- Users tighten and release a vacuum clamp with this nut, by gloved hand and without tools.
- Bolt: M5 × 0.8, stainless, run with anti-galling paste. When tight, its tip stands about 20 mm above the nut's seat.
- Seat: a loose washer, Ø10 with a Ø5.3 hole.
- Room: the clamp's curved back is 11 mm from the bolt's axis at seat level. It falls away to more than 25 mm at 18 mm above the seat. The nut must turn fully.
- Along the pipe, the nut may take up 30 mm.
- Load: 1 N·m by hand, which puts 1,000 N on the thread.
- Duty: 5,000 closings, −20 to 150 °C, clean-room air, wiped with isopropanol; no coatings.
- Volume: 20,000 a year.

Gloved fingers need tall wings, while the clamp's back leaves little room at the seat. So the wings start inside the Ø9 hub and spread upward to a 24 mm span at 18 mm height. Pressed 11 mm from the axis, each takes about 45 N for 1 N·m.

The bolt's tip rises right through the nut, so the wings stand 8.5 mm apart at their tips to let it pass.

This shape suits investment casting in 304, which needs no coating. The wings are 3 mm thick, with 0.5 mm recesses on both faces that leave a raised rim for grip. Edges are rounded for gloves.

The hub is cast solid, then faced, drilled and tapped in one set-up, which keeps the seat square to the thread. It tapers from Ø9 to Ø7.5 over 7.5 mm. That gives a thread 1.5 diameters long, which spreads the wear of repeated closings. Stainless on stainless still galls when dry, so the thread relies on the bolt's paste, which must be renewed wherever wiping takes it off. A Ø5.4 countersink at the seat leads the bolt in.

The part in build123d (millimetres):

```python
"""Wing nut."""

from build123d import *

THREAD_D = 5
HUB_D = 9
HUB_TOP_D = 7.5
HUB_H = 7.5
THREAD_MOUTH_D = 5.4
NUT_H = 18
WING_SPAN = 24
WING_T = 3
WING_GAP = 8.5  # between the tips
WING_FOOT_SPAN = 7.5  # on the seat, inside the hub
WING_FOOT_GAP = 4.4
WING_ARC_R = 26
WING_CORNER_R = 1
WING_EDGE_R = 0.4
RECESS_RIM = 1.6
RECESS_FROM = 9  # above the seat
RECESS_DEPTH = 0.5
RECESS_CORNER_R = 0.8


def nut_casting():
    """The seat on z = 0, the wings in the XZ plane."""
    foot, tip = (WING_FOOT_SPAN / 2, 0), (WING_SPAN / 2, NUT_H)
    with BuildSketch() as wing:
        with BuildLine():
            RadiusArc(foot, tip, -WING_ARC_R)
            Polyline(tip, (WING_GAP / 2, NUT_H), (WING_FOOT_GAP / 2, 0), foot)
        make_face()
        fillet(wing.vertices().group_by(Axis.Y)[-1], WING_CORNER_R)
    with BuildSketch() as recess:
        add(wing.sketch)
        offset(amount=-RECESS_RIM)
        split(bisect_by=Plane.ZX.offset(RECESS_FROM))
        fillet(recess.vertices(), RECESS_CORNER_R)
    with BuildPart() as nut:
        extrude(Plane.XZ * wing.sketch, WING_T / 2, both=True)
        fillet(nut.faces().filter_by(Axis.Y).edges(), WING_EDGE_R)
        for side in (1, -1):
            extrude(Plane.XZ.offset(side * WING_T / 2) * recess.sketch, RECESS_DEPTH, both=True, mode=Mode.SUBTRACT)
        mirror(about=Plane.YZ)
        Cone(HUB_D / 2, HUB_TOP_D / 2, HUB_H, rotation=(0, 0, 90), align=(Align.CENTER, Align.CENTER, Align.MIN))
    return nut.part


with BuildPart() as nut:
    add(nut_casting())
    with Locations(Rot(X=180)):
        CounterSinkHole(THREAD_D / 2, THREAD_MOUTH_D / 2, HUB_H, counter_sink_angle=90)

result = nut.part
```
